Backbone of a folding quadcopter, 20,000 a year. Datum: ground under the motors' centre; +x left, −y nose, z up, mm. Screws are 2 mm.
- Battery: 48.3×41.4 at y 74, tapering 0.5° a side to y −38.4; centre z 72.1. Its 8-high latch hooks (z 75) catch behind y 65.
- Hinges: (±32,−55), lug underside z 86.8; (±32.5,53.5), z 46.3. Each takes a 6.3 neck with 8.8×2.6×2.1 ears, 35° from the open arm. Open arms point 20° forward, 22° aft. They fold 110° backward (aft 108° forward); their stop notches run from 110° to 250° (248°), radius 4.5 outward, 2.3 deep. Ears and notches are measured from the open arm, against its fold.
- Steel ties below: z 70.2, (±22.5,−44.6); z 29.7, (±16.2,61).
- Boards: z 96.7, (±13.5,−36/40); z 42.3, (±15.5,−27/38).
- Belly: z 34, (±22,−34.3/27). Top shell: z 89, (±18,−59).
- Battery plug: 21×5, y −43.6, down to z 83.5; its blades reach back to y −35.1. It comes down from above with the upper board.
- Leads to the front arms and between the boards pass through the front deck at (±15.9,−44.3), in 7.4×5.6.
A hard landing puts 4.3 N m into a hinge: 226 N sideways at its lug.

The frame has to join four hinges stiffly round a battery that slides out, so I make it a closed tunnel with lugs, in one moulding of PA6-GF30. The tunnel clears the battery by 0.2 mm and has 1.2 mm walls, which thin to 0.9 mm at the rounded long corners; the front end's wall thickens from 1.2 mm at the floor to 1.7 mm under the deck. Its 0.5° taper lets a long slide draw out.

The hinge lugs are 3 mm thick: 226 N on a 6.3 mm neck presses about 226 / (6.3 x 3) = 12 MPa. A peg under each lug, 2 mm thick and 2.3 mm deep, stops the arm at both ends of its swing. The posts for the steel ties are 4.2 mm across at the foot, and 2 mm gussets along the craft stiffen them. Ribs and a web join the rear wings and posts to the tunnel's floor.

The latch windows end at y 65, which leaves 1.8 mm of wall for the hooks to catch. Boards and belly screw into bosses on the tunnel, so no separate brackets are needed. The upper board's pilots open into the tunnel, whose roof ends 4.0 mm below the rear bosses' tops, and the battery lies 0.2 mm further down. Those screws must go no deeper than 4 mm, which is 5 mm long through a 1 mm board: one that filled the 6 mm pilot would pierce the battery's case.

CAD program (CadQuery, mm):

```python
"""Frame."""

import math
import cadquery as cq

SIDES = (1, -1)
WALL = 1.2
ROOT_R = WALL / 2
SHUT_OFF = 3
SHELL_END = 74
PILOT, CLEAR, BOSS_D = 1.6, 2.2, 4.2  # for thread-forming screws of 2 mm
BELLY_SCREWS, POST_FOOT = [(22, -34.3), (22, 27)], 34
SPIGOT = 0.8  # each boss stands that deep in its seat, and so locates its shell
FRAME_SCREW = (18, -59)
TUNNEL_Z, TUNNEL_W, TUNNEL_H, TUNNEL_R, TUNNEL_DRAFT = 72.1, 48.7, 41.8, 5.7, 0.5  # at the shell's end
TUNNEL_FRONT, TUNNEL_END, WING_ROOT = -39, 66.8, 19.4
MOTOR_BOARD_Z = 96.7
MOTOR_BOARD_SCREWS = [(13.5, -36), (13.5, 40)]
MAIN_BOARD_SCREWS = [(15.5, -27), (15.5, 38)]
HARNESS_HOLE = (15.9, -44.3)
SINK_Z = 40.8
PLUG_Y = -43.6
PLUG_Z = 86
PLUG_W = 21
LATCH_Z = 75
FRONT = dict(hinge=(32, -55), z=71, heading=-20, hand=-1)
REAR = dict(hinge=(32.5, 53.5), z=30.5, heading=22, hand=1)
CORNERS = [(FRONT, 1), (FRONT, -1), (REAR, 1), (REAR, -1)]
BARREL_D, BARREL_H = 17, 15.5
COLLAR_T = 0.8
RIDGE_ANGLE = 35
JOURNAL_D, NECK_D, STUB_EARS, STUB_H, LUG_Z, LUG_T, LUG_D = 12, 6.3, (8.8, 2.6), 2.1, BARREL_H + 0.3, 3, 11.6
PEG_ANGLE, PEG_WIDTH, PEG_H = 125, 30, 2.3
FRONT_TIE = (22.5, -44.6)
REAR_TIE = (16.2, 61)


def level(z):
    return cq.Plane((0, 0, z), (1, 0, 0), (0, 0, 1))


def across(y):
    """Sketch in x and z; it extrudes to -y."""
    return cq.Plane((0, y, 0), (1, 0, 0), (0, -1, 0))


def slope(degrees):
    return math.tan(math.radians(degrees))


def pairs(*places):
    """Each place, and its twin on the craft's right."""
    return [(side * x, *rest) for x, *rest in places for side in SIDES]


def plate(z, points, radius):
    """A plate of the lugs' thickness, with rounded corners."""
    return cq.Workplane(level(z)).polyline(points).close().extrude(LUG_T).edges("|Z").fillet(radius)


def side_profile(points):
    """An outline in y and z, extruded across the whole craft."""
    return cq.Workplane("YZ").polyline(points).close().extrude(30, both=True)


def block(x0, x1, y0, y1, z0, z1):
    return cq.Workplane("XY").box(abs(x1 - x0), y1 - y0, z1 - z0).translate(((x0 + x1) / 2, (y0 + y1) / 2, (z0 + z1) / 2))


def section(width, height, radius=0):
    sketch = cq.Sketch().rect(width, height)
    return sketch.vertices().fillet(radius).reset() if radius else sketch


def drafted(plane, width, height, length, draft, places, radius=0):
    """Drafted blocks, width by height on the plane; a negative draft widens them."""
    shrink = length * slope(draft)
    near = section(width, height, radius)
    far = section(width - 2 * shrink, height - 2 * shrink, radius - shrink if radius else 0)
    solid = cq.Workplane("XY").placeSketch(near, far.moved(cq.Location(cq.Vector(0, 0, length)))).loft().val()
    return cq.Workplane(plane).pushPoints(places).eachpoint(lambda loc: solid.moved(loc), True)


def cones(plane, d, length, places=((0, 0),), draft=1.0):
    """Drafted bosses or cored holes, d across on the plane; a negative length runs against its normal."""
    far = d - 2 * abs(length) * slope(draft)
    origin, heading = cq.Vector(0, 0, 0), cq.Vector(0, 0, math.copysign(1, length))
    if draft:
        solid = cq.Solid.makeCone(d / 2, far / 2, abs(length), origin, heading)
    else:
        solid = cq.Solid.makeCylinder(d / 2, abs(length), origin, heading)
    return cq.Workplane(plane).pushPoints(places).eachpoint(lambda loc: solid.moved(loc), True)


def lug_plane(arm, side, turn=0):
    heading = arm["heading"] if side > 0 else 180 - arm["heading"]
    x, y = arm["hinge"]
    angle = math.radians(heading + turn)
    return cq.Plane((side * x, y, arm["z"] + LUG_Z), (math.cos(angle), math.sin(angle), 0), (0, 0, 1))


def boss_seats(places, z):
    """Shallow cups, with a lead-in, for the feet of the bosses that stand on z."""
    return cones(level(z), BOSS_D - 0.1, SPIGOT + 0.1, places, draft=-8)


def mirror_image(half):
    """An outline, from its half on the craft's left."""
    return half + [(-x, y) for x, y in reversed(half)]


def tunnel(start, end, grow=0.0, rounder=0.0):
    """The battery's tapered room between two stations, grown all round."""
    grow -= (SHELL_END - end) * slope(TUNNEL_DRAFT)
    return drafted(across(end), TUNNEL_W + 2 * grow, TUNNEL_H + 2 * grow, end - start, TUNNEL_DRAFT, [(0, TUNNEL_Z)], TUNNEL_R + grow + rounder)


def sector(plane, inner, outer, start, end, length):
    def rim(radius, degrees):
        return radius * math.cos(math.radians(degrees)), radius * math.sin(math.radians(degrees))

    middle = (start + end) / 2
    return (
        cq.Workplane(plane)
        .moveTo(*rim(inner, start))
        .threePointArc(rim(inner, middle), rim(inner, end))
        .lineTo(*rim(outer, end))
        .threePointArc(rim(outer, middle), rim(outer, start))
        .close()
        .extrude(length)
    )


def plug_way():
    """Below the deck its sides lean more, since the mould's halves meet on them."""
    below, above = 4, 10
    flare = below * slope(SHUT_OFF)
    top_flare = flare + above * slope(1)
    y0, y1 = PLUG_Y - 3, TUNNEL_FRONT + 5
    width, depth = PLUG_W + 0.6, y1 - y0
    return (
        cq.Workplane("XY", origin=(0, (y0 + y1) / 2, PLUG_Z - 3))
        .rect(width, depth)
        .workplane(offset=below)
        .rect(width + 2 * flare, depth + 2 * flare)
        .workplane(offset=above)
        .rect(width + 2 * top_flare, depth + 2 * top_flare)
        .loft(ruled=True)
    )


def cam_socket(arm, side):
    ears = (
        cq.Workplane(lug_plane(arm, side, side * arm["hand"] * RIDGE_ANGLE))
        .rect(STUB_EARS[0] + 0.1, STUB_EARS[1] + 0.05)
        .extrude(STUB_H + 0.1)
        .edges("|Z")
        .fillet(0.4)
    )
    return cones(lug_plane(arm, side), NECK_D + 0.15, LUG_T, draft=0).union(ears)


def tie_top(arm):
    return arm["z"] - COLLAR_T


def make_frame():
    front_lug, rear_lug, floor = FRONT["z"] + LUG_Z, REAR["z"] + LUG_Z, TUNNEL_Z - TUNNEL_H / 2
    (_, front_y), (rear_x, rear_y) = FRONT_TIE, REAR_TIE
    frame = tunnel(TUNNEL_FRONT - 1.7, TUNNEL_END, WALL, rounder=0.7)
    frame = frame.cut(side_profile([(-45, 45), (TUNNEL_FRONT - 1.1, 45), (TUNNEL_FRONT - 1.7, front_lug), (-45, front_lug)]))

    # ribs between the rear wings, and a web between the rear posts, with round roots
    frame = frame.union(drafted(level(rear_lug + 0.5), 2 * WING_ROOT - 4, 1.5, floor - rear_lug - 0.5, -1, [(0, 46.5), (0, 53.5)]))
    frame = frame.union(drafted(level(tie_top(REAR)), 2 * rear_x, 1.2, floor - tie_top(REAR), -0.6, [(0, rear_y)]))
    frame = frame.edges(cq.selectors.BoxSelector((-1, 45, floor - 2), (1, 63, floor))).fillet(ROOT_R)

    # front deck and rear wings, with the hinge lugs
    frame = frame.union(plate(front_lug, mirror_image([(23.4, TUNNEL_FRONT - 1), (25.5, -44), (26, -47.2), (32, -51), (33, -58), (29.5, -64.5)]), 1.5))
    for side in SIDES:
        wing = [(WING_ROOT - 2.4, 44), (20, 44), (32, 49.5), (33.5, 56), (30, 63), (20, 64), (WING_ROOT - 2.4, 64)]
        frame = frame.union(plate(rear_lug, [(side * x, y) for x, y in wing], 0.8))
        frame = frame.union(block(side * (WING_ROOT - 2.4), side * WING_ROOT, 45, 63, rear_lug + 1, floor))

    # posts for the hinge ties, with gussets along the craft
    for place, foot, top, gusset in (
        (FRONT_TIE, tie_top(FRONT), front_lug + 1,
         [(TUNNEL_FRONT - 1, tie_top(FRONT)), (TUNNEL_FRONT - 1, front_lug + 1), (-51, front_lug + 1), (front_y - 1, tie_top(FRONT))]),
        (REAR_TIE, tie_top(REAR), floor,
         [(rear_y, tie_top(REAR)), (rear_y, floor), (46.5, floor), (46.5, rear_lug), (rear_y - 1, tie_top(REAR))]),
    ):
        frame = frame.union(cones(level(foot), BOSS_D, top - foot, pairs(place), draft=-0.5))
        gussets = side_profile(gusset).intersect(drafted(level(foot), 2, 40, top - foot, -0.6, pairs(place)))
        frame = frame.union(gussets)

    for arm, side in CORNERS:
        lug, hand = lug_plane(arm, side), side * arm["hand"]
        frame = frame.union(cones(lug, LUG_D, LUG_T, draft=16 if arm is FRONT else 0))
        frame = frame.cut(cam_socket(arm, side))
        frame = frame.union(sector(lug, JOURNAL_D / 2 + 0.4, BARREL_D / 2 - 0.1, hand * PEG_ANGLE - PEG_WIDTH / 2, hand * PEG_ANGLE + PEG_WIDTH / 2, -PEG_H))

    # bosses for the boards and the belly
    frame = frame.union(cones(level(MOTOR_BOARD_Z), BOSS_D, -5, pairs(*MOTOR_BOARD_SCREWS), draft=-1))
    frame = frame.union(cones(level(SINK_Z + 1.5), BOSS_D - 0.2, 10, pairs(*MAIN_BOARD_SCREWS), draft=-0.6))
    frame = frame.union(cones(level(POST_FOOT), BOSS_D - 0.3, 22, pairs(*BELLY_SCREWS), draft=-0.5))
    frame = frame.cut(tunnel(TUNNEL_FRONT, TUNNEL_END + 1).edges("<Y").fillet(ROOT_R))
    frame = frame.cut(cones(level(MOTOR_BOARD_Z), PILOT + 0.05, -6, pairs(*MOTOR_BOARD_SCREWS), draft=0.5))
    frame = frame.cut(cones(level(SINK_Z + 1.5), PILOT + 0.05, 6.5, pairs(*MAIN_BOARD_SCREWS), draft=0.5))
    frame = frame.cut(cones(level(POST_FOOT), PILOT + 0.05, 7, pairs(*BELLY_SCREWS), draft=0.5))
    for arm, screw in ((FRONT, FRONT_TIE), (REAR, REAR_TIE)):
        frame = frame.cut(cones(level(tie_top(arm)), PILOT + 0.1, 9.2, pairs(screw), draft=0.5))
    frame = frame.cut(cones(level(front_lug), CLEAR, LUG_T, pairs(FRAME_SCREW), draft=0))
    frame = frame.cut(boss_seats(pairs(FRAME_SCREW), front_lug + LUG_T - SPIGOT))

    # ways for the battery plug and the cables, and windows for the latches
    frame = frame.cut(plug_way())
    frame = frame.cut(cq.Workplane(level(front_lug)).pushPoints(pairs(HARNESS_HOLE)).rect(7.4, 5.6).extrude(LUG_T).edges("|Z").fillet(1.5))
    frame = frame.cut(block(-30, 30, 60.4, 65, LATCH_Z - 4.4, LATCH_Z + 4.4))
    return frame


result = make_frame()
```
